- A parked robot's wheel suspension must be held rigid. A bought caliper on the chassis does this by gripping a blade that moves with the wheel's rocker. Design the blade.
- Datum: the rocker's pivot axis, rocker level.
- The caliper's centre is 280 mm from the pivot, 14° above horizontal. Its jaws are 36 mm high, take a 5 mm disc and hold 450 N.
- The rocker swings 5.5° down and 9.6° up. The caliper's centre must stay on the blade throughout.
- The rocker has two 6.6 mm holes for M6 screws, 177 mm out and 10 mm up, and 221 mm out and 8 mm up. Spacers 5 mm long keep the blade off its face.
- In the blade's plane the wheel's gearbox, which swings with the rocker, reaches 165 mm out. The chassis floor lies 24.5 mm below the pivot.
- Floor-cleaning water and dust; the gripped faces can't be painted.
- 200 a year.

The caliper stands still while the blade swings, so the blade is a piece of a brake disc about the pivot: a 28 mm wide arc at 280 mm radius. In the blade's own angles the caliper's centre wanders from 4.4° to 19.5°. The arc ends at 22° and runs into its foot near 5°, so that centre always finds metal.

Paint would spoil the grip and bare mild steel would rust, so I laser cut it from 5 mm stainless 304, the thickness the caliper expects. It is tumbled to take off the burrs and left bare.

The foot is a 21 mm high bar past the two screws, whose holes are tapped M6 in the blade itself. No nuts are needed in the narrow space behind. The bar ends 3 mm short of the gearbox, and its underside slopes up toward the arc, so that it clears the floor by 2.5 mm at full droop. At full droop 450 N acts 69 mm from the outer screw. Over the bar's section, less its hole, that bends it to about 110 MPa, roughly half the steel's yield of some 205 MPa.

The model, in CadQuery:

```python
"""Lock blade. A sector of a brake disc about the rocker's pivot. It lies flat: x runs outward, y is height, and the pivot lies at PIVOT, not at the origin."""

import math
import cadquery as cq

PIVOT = (-125, 58)
SPRING_X = 115
BLADE_R, BLADE, BLADE_ARC = 280, (28, 5), (1.5, 5, 22)  # the lock's blade: about the pivot; wide, thick; degrees to its foot, neck and tip
BLADE_ROOT = (43, 59, 80)
BLADE_SCREWS = ((52, 68), (96, 66))


def about_pivot(r, angle):
    """(x, y) on a circle about the rocker's pivot."""
    a = math.radians(angle)
    return (PIVOT[0] + r * math.cos(a), PIVOT[1] + r * math.sin(a))


(wide, thick), (foot, neck, tip), (root, low, high) = BLADE, BLADE_ARC, BLADE_ROOT
inner, outer = BLADE_R - wide / 2, BLADE_R + wide / 2

result = (
    cq.Workplane("XY", origin=(0, 0, -thick / 2))
    .moveTo(*about_pivot(outer, foot))
    .threePointArc(about_pivot(outer, (foot + tip) / 2), about_pivot(outer, tip))
    .lineTo(*about_pivot(inner, tip))
    .threePointArc(about_pivot(inner, (neck + tip) / 2), about_pivot(inner, neck))
    .lineTo(root, high)
    .lineTo(root, low)
    .lineTo(SPRING_X, low)
    .close()
    .extrude(thick)
    .edges("|Z")
    .fillet(3)
    .faces(">Z")
    .workplane(origin=(0, 0, 0))
    .pushPoints(BLADE_SCREWS)
    .hole(6)
)
```
